Please design the cap that closes a bolted column and passes the nut's force into it. Zero is the top face of the uppermost bearing, a 6004 with a 20 mm bore and an inner ring 27 mm outside.

The shaft inside that bearing stops 3 mm below zero, in a flat end 19 mm across with a 6.6 mm hole. A ring turns round the bearing. Its top face is at 4.5 mm and has a 38 mm opening, which should be covered against dust without being touched.

An M6 bolt comes up the middle and ends at 11.4 mm. On it go a washer (12 × 1.6 mm), two disc springs 12.5 mm across (1.56 mm together as fitted) and a nut 10 mm across flats and 5.2 mm high. A socket spanner must reach the nut. The preload is 650 N and stays on. Quantity: fifty a year.

The bolt's length decides the shape. Washer, springs and nut take 8.4 mm, and the bolt ends at 11.4 mm, so they must stand no higher than 3 mm. The plate's top is at 8.5 mm, because it has to pass over the ring. The nut therefore goes into a well 17 mm wide and 6.5 mm deep, with its floor at 2 mm. About 1 mm of bolt shows above the nut.

Below the floor, 5 mm of solid plastic runs down to the shaft's end. The washer presses on it with 650 N / 79 mm² = 8 MPa. A ribbed pilot, 3 mm long, fills the rest of the bearing's bore and centres the plate. A 25 mm shoulder shuts in the inner ring only.

The 40 mm rim covers the 38 mm opening with a 1 mm gap. It is printed solid in PETG, top face down, in 0.1 mm layers, with supports in the well.

The part in OpenSCAD (millimetres):

```openscad
// End plate. Solid from the nut's washer down to the top shaft's end. It shuts in the top inner ring, and covers the top ring's bore without touching it.

$fn = 96;
eps = 0.01;

BIG_BORE = 20;
BIG_W = 12;
BEARING_EDGE = 0.3;  // corners of the bearings' rings
PRESS = 0.2;  // on crush ribs
LEAD = 0.5;  // lead-in chamfers
EDGE = 0.4;  // chamfer on edges that lie on the bed
// ribs in every bearing seat and on every journal
CRUSH_COUNT = 12;
CRUSH_W = 0.8;
CRUSH_H = 0.3;
CRUSH_RAMP = 1;
SHOULDER_D = 25;  // touches only the bearing's inner ring
PILOT_H = 3;  // the end plate's, in the top bearing
BOLT_HOLE_D = 6.6;  // M6 clearance
END_PLATE_D = 40;
END_PLATE_T = 3;
// for the nut and its socket spanner
WELL_D = 17;
WELL_DEPTH = 6.5;
RING_H = 16.5;
RING_GAP = 1;
RING_PITCH = RING_H + RING_GAP;

r = END_PLATE_D / 2;
s = SHOULDER_D / 2;
well = WELL_D / 2;
hole = BOLT_HOLE_D / 2;
top = RING_PITCH + END_PLATE_T - BIG_W;  // the top bearing is flush with its ring's underside
crest = (BIG_BORE + PRESS) / 2;
wall = crest - CRUSH_H;

// Ribs on a round wall, from z = 0 down to the mouth, where they ramp down into it; wall and crest are radii.
module crush_ribs(wall, crest, mouth) {
    back = 2 * wall - crest;
    intersection() {
        rotate_extrude()
            polygon([
                [back, eps], [crest, eps], [crest, mouth + CRUSH_RAMP],
                [wall, mouth], [back, mouth]
            ]);
        for (i = [0 : CRUSH_COUNT - 1])
            rotate([0, 0, (i + 0.5) * 360 / CRUSH_COUNT])
                translate([wall - 2 * CRUSH_H, -CRUSH_W / 2, mouth - 1])
                    cube([4 * CRUSH_H, CRUSH_W, 2 - mouth]);
    }
}

union() {
    // pilot and well
    rotate_extrude()
        polygon([
            [hole, -PILOT_H],
            [wall - BEARING_EDGE, -PILOT_H],
            [wall, -PILOT_H + BEARING_EDGE],
            [wall, 0],
            [s, 0],
            [s, top - END_PLATE_T],
            [r, top - END_PLATE_T],
            [r, top - EDGE],
            [r - EDGE, top],
            [well + EDGE, top],
            [well, top - EDGE],
            [well, top - WELL_DEPTH],
            [hole, top - WELL_DEPTH]
        ]);
    crush_ribs(wall, crest, LEAD - PILOT_H);
}
```
